Valves and electrics of a small drilling rig live under a hood. Its floor, with low sides, is wanted here.

From the floor's rear edge, on the centre line (x forward, y sideways):

- Rests on two rails, 40 wide, at y = ±195, with M8 threads at x = 102 and 702.
- Two valve banks of 36 kg on base plates 450 x 150, centred at (450, ±170). Their hoses drop through between them.
- Filter, 7.5 kg, 100 x 90, at (105, 250), held from below by two M10 screws 60 apart along x.
- Other hoses pass at x = 40 to 180, y = ±140, and through 40 mm grommets at (185, ±243).
- Rear wall at x = 0 to 3, front wall from x = 837. Doors hang outside y = ±378, from 71 above the underside.
- Oil drips, rain; 25 a year.

About 80 kg stands on this floor, but most of it sits on stiff base plates close to the rails. A 3 mm DC01 sheet, laser cut and bent to a wide U, is enough and costs no tool.

The sides rise 88 mm at y = ±378. The doors therefore lap over them by 17 mm, and rain runs off outside. The bends have a 60 mm inside radius and leave the floor flat out to y = 315. The filter, which reaches 295, still stands on the flat.

Between the valve banks I cut a slot of 500 x 96 for their hoses, and at the rear a 140 x 280 opening with 25 mm corners. Two 40 mm holes take the grommets. Four 9 mm holes sit over the rails' threads, and two of 11 mm under the filter. All are cut in the flat, before bending.

The model, in CadQuery:

```python
"""Tray, drawn where it sits on the rig: the floor's rear edge is at x = -1280, its underside at z = 817."""

import cadquery as cq

SIDES = (-1, 1)  # right-hand (near) and left-hand side
CLEAR = {3: 3.4, 4: 4.5, 6: 6.6, 8: 9, 10: 11, 12: 13.5, 16: 17.5, 20: 22}
PLATE = 10
HALF = 200
DECK_Z = 757
CROSS_T = 20
HOOD_RAIL = 40
UPPER_HOSE_WAY = (-1240, -1100)
HOOD_FRONT = -440
HOOD_REAR = -1280
HOOD_Z = DECK_Z + CROSS_T + HOOD_RAIL
SHEET = 3
HOOD_Y = 378
SILL_Z = 905
SILL_R = 60
PANEL_X = -878
VALVE_SLOT = (-810, 0, 500, 96, 25)
TRAVEL_WAY = (-1095, 243)
FILTER = (-1175, 250)
GROMMET = 40


def rounded_slot(x, y, length, width, r):
    """A cutter through the floor, with rounded corners."""
    return (
        cq.Workplane("XY", origin=(x, y, HOOD_Z))
        .rect(length, width)
        .extrude(SHEET)
        .edges("|Z")
        .fillet(r)
    )


def discs(d, points):
    """Round cutters through the floor."""
    return cq.Workplane("XY", origin=(0, 0, HOOD_Z)).pushPoints(points).circle(d / 2).extrude(SHEET)


def make_tray():
    outer_r = SILL_R + SHEET
    tray = (
        cq.Workplane("YZ", origin=(HOOD_REAR, 0, 0))
        .moveTo(HOOD_Y, SILL_Z)
        .lineTo(HOOD_Y, HOOD_Z + outer_r)
        .tangentArcPoint((-outer_r, -outer_r))
        .lineTo(-HOOD_Y + outer_r, HOOD_Z)
        .tangentArcPoint((-outer_r, outer_r))
        .lineTo(-HOOD_Y, SILL_Z)
        .lineTo(-HOOD_Y + SHEET, SILL_Z)
        .lineTo(-HOOD_Y + SHEET, HOOD_Z + outer_r)
        .tangentArcPoint((SILL_R, -SILL_R))
        .lineTo(HOOD_Y - outer_r, HOOD_Z + SHEET)
        .tangentArcPoint((SILL_R, SILL_R))
        .lineTo(HOOD_Y - SHEET, SILL_Z)
        .close()
        .extrude(HOOD_FRONT - SHEET - HOOD_REAR)
    )
    rear, front = UPPER_HOSE_WAY
    return (
        tray.cut(rounded_slot((rear + front) / 2, 0, front - rear, 280, 25))
        .cut(rounded_slot(*VALVE_SLOT))
        .cut(discs(GROMMET, [(TRAVEL_WAY[0], s * TRAVEL_WAY[1]) for s in SIDES]))
        .cut(discs(CLEAR[8], [(PANEL_X + a * 300, b * (HALF - PLATE / 2)) for a in SIDES for b in SIDES]))
        .cut(discs(CLEAR[10], [(FILTER[0] + s * 30, FILTER[1]) for s in SIDES]))
    )


result = make_tray()
```
